- Drives one side of a survey boat: 50 N ahead at 3,500 rpm and 0.35 N m. Ahead is anticlockwise, seen from astern.
- Datum: front edge of the motor's rotating bell, on its axis, measured aft.
- The bell is 36 mm across and 21.5 mm long. Its rear face has two M3 threads at 10 mm radius, at 0° and 180°.
- Four 4 mm cooling holes at the same radius, at 60°, 120°, 240° and 300°, must stay open.
- A fixed duct surrounds it, 78 mm inside. Fixed arms in the duct reach 5 mm aft of the datum, and a fixed 40 mm hub ends 1.5 mm ahead of it.
- Must come off from astern with hand tools.
- Fresh water with weed and grit; 10 a year.

Through the annulus between a 40 mm hub and the duct, 50 N needs a jet of about 3.8 m/s. A pitch of 82 mm advances 4.8 m/s at 3,500 rpm, which leaves about a fifth for slip.

At ten a year, PA12 powder printing makes twisted blades and hub together without a mould. Three left-handed blades reach 76 mm across, 1 mm clear of the duct, and sit behind the fixed arms. They thin from about 2.5 mm at the hub to 1.5 mm at the tip. With 17 N on each, 10 mm out from the root, bending is about 7 MPa.

The hub slips over the bell with a 36.3 mm bore and continues the fixed hub's 40 mm line into a rounded spinner. Two countersunk M3 screws are reached through the spinner from astern. Four 4 mm holes continue the bell's cooling passages.

The model, in CadQuery:

```python
"""Left propeller. z runs aft along the axis; the brief's datum, the bell's front edge, is at z = 15."""

import math
import cadquery as cq

HUB_R = 20
SPINNER_TIP = 66
BELL_D = 36
BELL_Z = (15, 36.5)
FLUSH_D = 4
FLUSH_ANGLES = (60, 120, 240, 300)
PROP_R, PROP_PITCH, PROP_BLADES, BLADE_Z, PROP_END, PROP_SCREW_R = 38, 82, 3, 30.5, 39.5, 10
SIDES = (-1, 1)


def sin(a):
    return math.sin(math.radians(a))


def cos(a):
    return math.cos(math.radians(a))


def pair(pitch, at=(0, 0)):
    return [(at[0] + i * pitch / 2, at[1]) for i in SIDES]


def turned(*points):
    """A solid of revolution about z through (radius, z) points."""
    return cq.Workplane("XZ").polyline(points).close().revolve(360, (0, 0), (0, 1))


def countersunk(d, head, depth, above=6):
    """What a countersunk screw needs, with the head's top at z = 0."""
    return turned((0, above), (head / 2, above), (head / 2, 0), (d / 2, (d - head) / 2), (d / 2, -depth), (0, -depth))


FLUSH_HOLES = [(PROP_SCREW_R * cos(a), PROP_SCREW_R * sin(a)) for a in FLUSH_ANGLES]


def propeller(hand):
    sections = []
    for r, chord, thick in ((HUB_R - 6, 22, 3), (22, 26, 2.4), (30, 31, 1.9), (PROP_R + 1, 30, 1.5)):
        angle = hand * math.degrees(math.atan(PROP_PITCH / (2 * math.pi * r)))
        sections.append(cq.Workplane("YZ", origin=(r, 0, BLADE_Z)).slot2D(chord, thick, angle).val())
    blade = cq.Workplane(obj=cq.Solid.makeLoft(sections)).intersect(
        cq.Workplane("XY").circle(PROP_R).extrude(2 * PROP_END)
    )

    # hub and spinner
    prop = (
        cq.Workplane("XZ")
        .moveTo(0, BELL_Z[0])
        .lineTo(HUB_R, BELL_Z[0])
        .lineTo(HUB_R, PROP_END)
        .tangentArcPoint((0, SPINNER_TIP), relative=False)
        .close()
        .revolve(360, (0, 0), (0, 1))
    )
    for i in range(PROP_BLADES):
        prop = prop.union(blade.rotate((0, 0, 0), (0, 0, 1), i * 360 / PROP_BLADES))

    bore = BELL_D / 2 + 0.15
    prop = prop.cut(
        turned((0, BELL_Z[0]), (bore + 0.5, BELL_Z[0]), (bore, BELL_Z[0] + 0.5), (bore, BELL_Z[1]), (0, BELL_Z[1]))
    )
    for x, y in pair(2 * PROP_SCREW_R):
        prop = prop.cut(countersunk(3.4, 6.8, 4, SPINNER_TIP).translate((x, y, PROP_END)))
    # in line with the bell's, so that water flows through the motor
    return prop.cut(cq.Workplane("XY").pushPoints(FLUSH_HOLES).circle(FLUSH_D / 2).extrude(SPINNER_TIP))


result = propeller(-1)
```
